Keep the heat of a 300 °C steel liner away from a painted wall in front of it. The liner's side is flat and 109 high. Measured from its foot, a flange sticks out over the space at a height of 108.2. Steel ends close the space 471.2 either side of the middle.

The painted wall stands 30 from the liner. Screw heads with their washers need 4 of that. The liner has 2.6 pilot holes for 3.5 tapping screws at a height of 54.5, in the middle and 300 to either side.

The loss through this side should stay under 100 W. As it warms, the liner grows lengthwise from its middle, by about 2 mm at each end, 468 out, and the insulation may not shrink away. One per oven, 400 ovens a year.

Ceramic fibre board stands 300 °C, and unlike a loose blanket it keeps its shape when screwed at three points. It is routed from flat stock, so no tool is needed.

With 30 mm between liner and wall and 4 needed for screw heads, a 25 mm board fits. At 0.08 W/mK and 200 K across it, 0.101 m² of board loses 0.08 x 0.101 x 200 / 0.025 = 65 W.

The board is 940.8 long and 107.4 high. That leaves 0.8 at each end and 0.8 under the flange, so it slips in without crumbling and the joints stay narrow. The three holes are 4 mm, clear of the 3.5 screws when cold. As the liner warms, the outer two screws move 1.4 and dent the soft board a little. Everything else is left plain, because each further cut-out would be a leak for heat.

The part in OpenSCAD (millimetres):

```openscad
// Lower front insulation.

$fn = 96;

THIN = 0.8;  // liners and casing
BOARD = 25;  // insulation
CLEAR = 4;  // clearance hole for 3.5 tapping screws
LOWER_H = 109;
CASING_L = 944;
LOWER_LAG_L = CASING_L - 4 * THIN;
LOWER_LAG_SCREWS = [for (x = [-300, 0, 300]) [x, LOWER_H / 2]];
eps = 0.1;


module pierce(points, d, depth) {
    for (p = points)
        translate([p[0], -eps, p[1]])
            rotate([-90, 0, 0])
                cylinder(d = d, h = depth + 2 * eps);
}

module side_insulation(length, height) {
    translate([-length / 2, 0, 0])
        cube([length, BOARD, height]);
}


difference() {
    side_insulation(LOWER_LAG_L, LOWER_H - 2 * THIN);
    pierce(LOWER_LAG_SCREWS, CLEAR, BOARD);
}
```
